Inside our slotless motor, one body must hold winding and iron together and carry the rear bearing. Lengths run forwards from the shell's rear edge.

Winding: 20.4 to 25.6 diameter, from 6.5 to 36.2, six coils 1.1 apart, in a 0.15 insulating tube. Its three terminal pins, 0.9 thick, run back to -1.4 at radius 11.6, at 30, 150 and 330 degrees. Iron: 26 to 31 diameter, 8.2 to 36.2 (±0.2), with three 1 mm locking pegs or pits per face. The rotor is 19.5 across.

Bearing: 13 × 4, from 2.4 to 6.4, sliding, with 1.0 of spring and shim behind it. It carries 15 N sideways, the spring 15 N.

A ring-shaped sensor board, 28 outside and 16.8 inside, lies from 3 to 4. Its sensors face forwards at radius 11.2, at 180, 240 and 300 degrees. Two shell tabs, 2.4 wide, press in to radius 14.95 at 30 and 270 degrees. A second board, from -1 to 0, has flats at radius 14.2, at 210 and 330 degrees. A header 10.6 wide joins the two boards at 90 degrees, from radius 11 to 14.2; its row of pins, 12 from the axis, stands 0.9 out of the sensor board's front.

Torque 0.15 N m, winding 125 °C, 3,000 a year.

Winding, insulation and iron go into the mould as inserts, so the body locks them without glue. PPS with 40 % glass stays stiff at 125 °C. It fills the gaps between the coils as six ribs, and it enters the iron's pits, so torque passes by shape.

In front, a ring 1.2 thick shuts the iron in. Behind, a cup 30.6 across carries the bearing's boss, 16.2 outside, which leaves 1.6 of wall. The seat is bored to 13.01 after moulding, because shrinkage would spoil a sliding fit. Its floor is 0.9 thick.

The sensor board rests on the cup's floor, with pockets 1.5 deep for the sensors. The cup's walls have 0.6 degrees of draft so that it leaves the mould. Two keyways, 2.45 wide, take the shell's tabs, and two small lugs reach back 1 mm to locate the second board by its flats.

CAD program (build123d, mm):

```python
"""Stator body. Moulded round winding, liner and stack: the rear cup, six ribs between the coils, and a ring that shuts the stack."""

import math
from build123d import *

AXIS_Z = 30.4
LEAD_IN = 0.3
CAN_X = 29
TAB_ANGLES = (30, 270)
TAB_W = 2.4
KEY_PLAY, KEYWAY_FLOOR = 0.05, 14.9
LAMINATION_T, LAMINATIONS, STACK_X = 0.35, 80, 37.2
STACK_END = STACK_X + LAMINATIONS * LAMINATION_T
PEGS, PEG_R, PEG_D, PEG_H = 3, 14.25, 1, 0.15  # half-sheared, they lock each sheet in the next
WINDING_X, WINDING_D, WINDING_BORE, SUPPORT_T = 35.5, 25.6, 20.4, 0.2
WINDING_L = STACK_END - WINDING_X
LINER_T, LINER_OUT = 0.15, 0.4  # the insulation between copper and iron stands out at both ends of the stack
LINER_D = WINDING_D + 2 * LINER_T
COILS, COIL_GAP, COIL_R, COIL_EYE, COIL_HEAD = 6, 1.1, 3.5, 2.4, 4.3  # a coil's heads are as wide as its sides
TERMINAL_D, TERMINAL_R, TERMINAL_ANGLES, TERMINAL_X = 0.9, 11.6, (150, 30, 330), 27.6
TERMINALS = [(TERMINAL_R * math.cos(math.radians(a)), TERMINAL_R * math.sin(math.radians(a))) for a in TERMINAL_ANGLES]
FRONT_RING_D, FRONT_RING_T = 30, 1.2
CUP_D, POCKET_D, BOSS_D, BOSS_X, BOSS_FLOOR, CUP_FILLET = 30.6, 28.4, 16.2, 29.5, 0.9, 0.2
HALL_R, HALL_ANGLES, HALL_POCKET = 11.2, (180, 240, 300), (4.4, 7.6, 1.5)
LUG_ANGLES, LUG_W, LUG_T = (210, 330), 3.6, 0.8
DRAFT = 0.6
BEARING_D = 13
FLOATING_SEAT_D = BEARING_D + 0.01
WASHER_BORE = 10
THIN_BOARD_T = 1
LUG_SEAT = 14.2
SENSOR_X = 32
TAIL = 0.9
HALL_PIN_Z = 42.4
HALL_BAR_W = 10.6
LOW = (Align.CENTER, Align.CENTER, Align.MIN)


def polar(radius, angle, y=0, z=0):
    return y + radius * math.cos(math.radians(angle)), z + radius * math.sin(math.radians(angle))


def turned(*points):
    """The half section, in radius and length, of a round piece."""
    with BuildSketch(Plane.XZ) as half:
        Polygon(*points, align=None)
    return half.sketch


def pegs():
    with BuildPart() as ring:
        with PolarLocations(PEG_R, PEGS):
            Cylinder(PEG_D / 2, PEG_H, align=LOW)
    return ring.part


def make_stator_liner():
    with BuildPart() as liner:
        with BuildSketch():
            Circle(LINER_D / 2)
            Circle(WINDING_D / 2, mode=Mode.SUBTRACT)
        extrude(amount=WINDING_L + LINER_OUT)
    return liner.part


def make_winding(eyes=True):
    """Six racetrack coils in star on a glass-fibre tube, with three terminal pins: 77 turns of 0.335 wire each, in a field of 0.54 T."""
    half = math.radians(180 / COILS)
    flank = [(x, x * math.tan(half) - COIL_GAP / 2 / math.cos(half)) for x in (WINDING_BORE / 2 - 1.2, WINDING_D / 2 + 1)]
    with BuildPart() as coil:
        with BuildSketch(Plane.XY.offset(0.1)):
            Polygon(*[(x, -y) for x, y in flank], *reversed(flank), align=None)
        extrude(amount=WINDING_L - 0.2)
        fillet([edge for edge in coil.edges() if abs(edge.tangent_at().X) > 0.5], COIL_R)
        if eyes:
            with BuildSketch(Plane.YZ):
                with Locations((0, WINDING_L / 2)):
                    SlotOverall(WINDING_L - 0.2 - 2 * COIL_HEAD, COIL_EYE, rotation=90)
            extrude(amount=WINDING_D, mode=Mode.SUBTRACT)
        Cylinder(WINDING_D / 2, WINDING_L, align=LOW, rotation=(0, 0, 180), mode=Mode.INTERSECT)
        Cylinder(WINDING_BORE / 2 + SUPPORT_T / 2, WINDING_L, align=LOW, rotation=(0, 0, 180), mode=Mode.SUBTRACT)
    with BuildPart() as winding:
        with BuildSketch():
            Circle(WINDING_BORE / 2 + SUPPORT_T)
            Circle(WINDING_BORE / 2, mode=Mode.SUBTRACT)
        extrude(amount=WINDING_L)
        with PolarLocations(0, COILS, TERMINAL_ANGLES[0]):
            add(coil.part)
        with Locations(*[(y, z, TERMINAL_X - WINDING_X) for y, z in TERMINALS]):
            Cylinder(TERMINAL_D / 2, WINDING_X - TERMINAL_X + 1, align=LOW)
    return winding.part


def stator_rear_end(seat_d=FLOATING_SEAT_D):
    """The moulding's cup behind the stack, with the bearing boss; z = 0 at the can's rear edge."""
    slope = math.tan(math.radians(DRAFT))
    stack, web, floor, boss = STACK_X - CAN_X, WINDING_X - CAN_X, SENSOR_X + THIN_BOARD_T - CAN_X, BOSS_X - CAN_X
    seat, outside, pocket, eye = seat_d / 2, CUP_D / 2, POCKET_D / 2, WASHER_BORE / 2 - 0.5
    mouth, roots = FLOATING_SEAT_D / 2 + LEAD_IN, [(BOSS_D / 2, floor), (pocket, floor)]
    with BuildPart() as cup:
        with BuildSketch(Plane.XZ) as half:
            Polygon((outside - stack * slope, 0), (outside, stack), (LINER_D / 2, stack), (LINER_D / 2, web), (mouth, web), (seat, web - mouth + seat),
                    (seat, boss + BOSS_FLOOR), (eye, boss + BOSS_FLOOR), (eye, boss), (BOSS_D / 2 - floor * slope, boss), *roots, (pocket + floor * slope, 0), align=None)
            fillet([half.vertices().sort_by_distance((*root, 0))[0] for root in roots], CUP_FILLET)
        revolve(axis=Axis.Z)
        with Locations(*[Location((*polar(KEYWAY_FLOOR, a), 0), (0, 0, a)) for a in TAB_ANGLES]):
            Box(2, TAB_W + KEY_PLAY, stack, align=(Align.MIN, Align.CENTER, Align.MIN), mode=Mode.SUBTRACT)
            Box(3, TAB_W + KEY_PLAY, floor, align=LOW, mode=Mode.SUBTRACT)
        with Locations((0, pocket, 0)):
            Box(HALL_BAR_W + 0.4, 5, floor, align=LOW, mode=Mode.SUBTRACT)
        with Locations((0, HALL_PIN_Z - AXIS_Z, floor)):
            Box(HALL_BAR_W, 1.6, TAIL + 0.3, align=LOW, mode=Mode.SUBTRACT)
        with BuildSketch(Plane.XY.offset(floor)):
            with Locations(*[Location((*polar(HALL_R, a), 0), (0, 0, a)) for a in HALL_ANGLES]):
                RectangleRounded(*HALL_POCKET[:2], 0.8)
        extrude(amount=HALL_POCKET[2], mode=Mode.SUBTRACT)
        with BuildSketch():
            with Locations(*[Location((*polar(LUG_SEAT + 0.1 + LUG_T / 2, a), 0), (0, 0, a)) for a in LUG_ANGLES]):
                Rectangle(LUG_T, LUG_W)
        extrude(amount=-THIN_BOARD_T)
    return cup.part


web, stack, end = WINDING_X - CAN_X, STACK_X - CAN_X, STACK_END - CAN_X
cup, winding, liner, locks = stator_rear_end(), make_winding(eyes=False), make_stator_liner(), pegs()
with BuildPart() as body:
    revolve(turned((WINDING_BORE / 2, web), (WINDING_D / 2, web), (WINDING_D / 2, end), (FRONT_RING_D / 2, end),
                   (FRONT_RING_D / 2, end + FRONT_RING_T), (WINDING_BORE / 2, end + FRONT_RING_T)), Axis.Z)
    add(cup)
    with Locations((0, 0, web)):
        add(winding, mode=Mode.SUBTRACT)
        add(liner, mode=Mode.SUBTRACT)
    with Locations((0, 0, stack)):
        add(locks)
    with Locations((0, 0, end)):
        add(locks, mode=Mode.SUBTRACT)

result = body.part
```
